A small gearbox needs its lid, 50,000 a year. Datum: output axis, at the case's rim. The rim's outline runs 63 forward, 12.6 back, 25.6 up and 12.6 down.

Three 2 mm steel pins, fixed in the case, need their free ends held; the gears push sideways with up to 52 N:
- A, 11.7 forward, 8.2 up, ends 2.0 above the rim; its gear ends 0.15 below it.
- B, 24.2 forward, 12.5 up, ends 1.2 below; its gear ends 5.35 below.
- C, 37.5 forward, 12.5 up, ends 1.2 below; its gear ends 7.05 below.

Pin lengths vary by 0.5; positions scatter. Gears must stay on.

The output gear's hub, 7.6 across, passes out. Two case posts, 5.4 across, bored 2.1, end 2.4 below, at 2.1 back, 16.3 up and 54.6 forward, 7 up. The housing's wall is 1.5 above the rim, with a 5.55 hole over pin A.

Three pins that all fitted round holes would bind as soon as the mouldings scattered. So only pin A has a round hole, 2.05 mm, and it locates the lid. Pins B and C stand in slots 2.05 x 2.45 that point at A. The slots take up errors in distance, while their flanks still bear the gears' side force.

The lid is an ABS plate, 1.4 mm thick. Two posts reach down 5.2 and 6.9 mm to hold B and C close to their gears, leaving 0.15 to each gear. Each hole is 0.6 deeper than its pin, for the tolerance in length. Pin A's end rises above the plate in a closed boss, 5.4 across, which enters the housing's hole and steadies the gearbox there.

Two sockets drop over the case's posts with 0.3 of room, so they don't fight the pins. Screws go in there. The sockets meet the posts only 0.8 mm before the lid seats, when all three pins are in, so the lid is led on by the 0.3 mm chamfers at the pin holes' mouths: C first, then B, then A. A 7.8 mm hole clears the output hub.

CAD program (CadQuery, mm):

```python
"""Left gear lid. The output axis lies at y = 61.12, z = 31, and the case's rim at x = 46.9; +x points out of the case, -y forward and +z up."""

import math
import cadquery as cq

DRAFT = 1
FINE_DRAFT = 0.5
PLAY = 0.2
CLEAR = 2.9
BOSS = 5.4
NEST = 0.8  # how far a case post enters its socket
WHEEL_R = 27
TRACK_CROWN = 4
TRACK_NEUTRAL = 1.3
LUGS = 19
RIBS = 4
PITCH_R = WHEEL_R + TRACK_NEUTRAL  # the wheel and track sizes here serve only to place the output axis
LUG_PITCH = math.pi * PITCH_R / RIBS
WHEELBASE = LUGS * LUG_PITCH / 2 - math.pi * PITCH_R
AXLE_Y, AXLE_Z = WHEELBASE / 2, WHEEL_R + TRACK_CROWN
CENTRES = (14.3, 13.25, 13.25, 13.25)
GEAR_FACES = (5, 2.8, 1.4, 1.4)
TRAIN_ANGLES = (145, 161, 180, 167)
TRAIN = [(AXLE_Y, AXLE_Z)]
for centres, angle in zip(CENTRES, TRAIN_ANGLES):
    TRAIN.append((TRAIN[-1][0] + centres * math.cos(math.radians(angle)), TRAIN[-1][1] + centres * math.sin(math.radians(angle))))
CASE_WALL = 1.4
LID_X = 46.9
GEAR_GAP = 0.3
END_PLAY = 0.15
GEAR_X = [LID_X - END_PLAY - sum(GEAR_FACES[:k + 1]) - k * GEAR_GAP for k in range(4)]
GEAR_LENGTH = GEAR_FACES[2] + GEAR_GAP + GEAR_FACES[1] + 0.1
PIN_HOLE = 2.05
PIN_X, PIN_L, PIN_ROOM = (34.9, 33.7, 33.7), (14, 12, 12), 0.6  # the room takes their 0.5 of tolerance in length
PIN_BOSS = 5.4
PIN_SLOT = 2.45  # the long pin locates the lid; the short ones stand in slots this long, which point at it and bear the teeth's force on their flanks
OUTPUT_HUB = 7.6
CASE = [(-2, 30.4, 8), (38.6, 30.4, 2), (56.4, 18.4, 12.6), (73.7, 18.4, 12.6), (73.7, 56.6, 14), (-2, 56.6, 6)]
CASE_SCREWS, CASE_BOSS_X = [(63.2, 47.3), (6.5, 38)], 44.5


def side(x):
    """A workplane across the case at this x, with y and z as its axes."""
    return cq.Workplane("YZ", origin=(x, 0, 0))


def led_in(x, spots, diameter, depth, lead=0.3):
    """Round holes along +x, chamfered at their mouths."""
    holes = side(x).pushPoints(spots).circle(diameter / 2).extrude(depth)
    return holes.union(side(x).pushPoints(spots).circle(diameter / 2 + lead).extrude(lead, taper=45))


def pin_slot(x, spot, depth, lead=0.3):
    """A slot along +x for the pin at this spot, chamfered at its mouth."""
    angle = math.degrees(math.atan2(TRAIN[1][1] - spot[1], TRAIN[1][0] - spot[0]))
    slot = side(x).center(*spot).slot2D(PIN_SLOT, PIN_HOLE, angle).extrude(depth)
    mouth = side(x).center(*spot).slot2D(PIN_SLOT + 2 * lead, PIN_HOLE + 2 * lead, angle).extrude(lead, taper=45)
    return slot.union(mouth)


top = LID_X + CASE_WALL
mouths = [x + GEAR_LENGTH + END_PLAY for x in GEAR_X[2:]]
floors = [x + length + PIN_ROOM for x, length in zip(PIN_X, PIN_L)]

corners = [(y, z) for y, z, _ in CASE]
case = cq.Sketch().polygon(corners + corners[:1])
for y, z, radius in CASE:
    case = case.reset().vertices(cq.selectors.NearestToPointSelector((y, z, 0))).fillet(radius)
case = case.reset()

lid = side(LID_X).placeSketch(case).extrude(CASE_WALL, taper=DRAFT)
for spot, x in zip(TRAIN[2:4], mouths):
    lid = lid.union(side(x).center(*spot).circle(4.6 / 2).extrude(LID_X - x, taper=-FINE_DRAFT))
lid = lid.union(side(top).center(*TRAIN[1]).circle(PIN_BOSS / 2).extrude(floors[0] + 1 - top, taper=DRAFT))  # over pin A; stands in the housing's hole

# case screws
socket_x, head_x = CASE_BOSS_X - NEST, CASE_BOSS_X + CASE_WALL
lid = lid.union(side(socket_x).pushPoints(CASE_SCREWS).circle(8 / 2).extrude(LID_X - socket_x, taper=-DRAFT))
lid = lid.cut(side(head_x).pushPoints(CASE_SCREWS).circle(5.4 / 2).extrude(top - head_x, taper=-DRAFT))
lid = lid.cut(side(CASE_BOSS_X).pushPoints(CASE_SCREWS).circle(CLEAR / 2).extrude(top - CASE_BOSS_X))
lid = lid.cut(led_in(socket_x, CASE_SCREWS, BOSS + 0.3, NEST, 0.2))  # they meet the case's posts last, once the pins are in

# pins and output hub
lid = lid.cut(led_in(LID_X, TRAIN[1:2], PIN_HOLE, floors[0] - LID_X))
for spot, x, floor in zip(TRAIN[2:4], mouths, floors[1:]):
    lid = lid.cut(pin_slot(x, spot, floor - x))
lid = lid.cut(side(LID_X).center(*TRAIN[0]).circle((OUTPUT_HUB + PLAY) / 2).extrude(CASE_WALL))

result = lid
```
